- Ties the top of a cabinet to the rails beneath it, from inside, where it is out of sight.
- It sits in the right angle between the top's underside and a rail's inner face. Both faces are flat.
- The top is 18 mm MDF with a painted display surface that nothing may pierce or lift.
- The rail is hardwood, 25 thick and at least 50 high. At the front of the cabinet its outer face shows.
- Room: 150 along the rail, 40 in from it and 45 down from the top.
- Access is by hand tools, through the cupboard's door.
- Load: movers lift the 52 kg cabinet by its top, which puts about 130 N on each of the four ties.
- 1200 a year.

A plain bar of mahogany, 120 x 27 x 25, sawn to length and drilled in a jig, is enough. It is glued to both faces, and screws clamp it while the glue sets and back it up later.

One size of screw, 4 x 40, serves both ways, and the bar's two thicknesses set how far it goes in. Upward through 27 it enters the top by 13 and leaves 5 under the display surface. Sideways through 25 it enters the rail by 15 and leaves 10.

Two screws go into the rail, 30 to each side of the middle, and one goes up at the middle, so they cannot meet. Each hole is at least 12.5 from an edge, three screw diameters, so the wood does not split. All three are 4.5 clearance holes, countersunk for flush heads.

The model, in CadQuery:

```python
"""Corner block. The rail's inner face is at y = 0 and the top's underside at z = 27."""

import cadquery as cq

STOCK = 25  # the block's thickness, out from the rail
BLOCK_L = 120
BLOCK_H = 27
BLOCK_SCREWS = (-30, 30)
CLEAR_4 = 4.5
SINK_4 = 8

result = (
    cq.Workplane("XY")
    .box(BLOCK_L, STOCK, BLOCK_H, centered=(True, False, False))
    .faces(">Y")
    .workplane(centerOption="CenterOfBoundBox")
    .pushPoints([(x, 0) for x in BLOCK_SCREWS])
    .cskHole(CLEAR_4, SINK_4, 90)
    .faces("<Z")
    .workplane(centerOption="CenterOfBoundBox")
    .cskHole(CLEAR_4, SINK_4, 90)
)
```
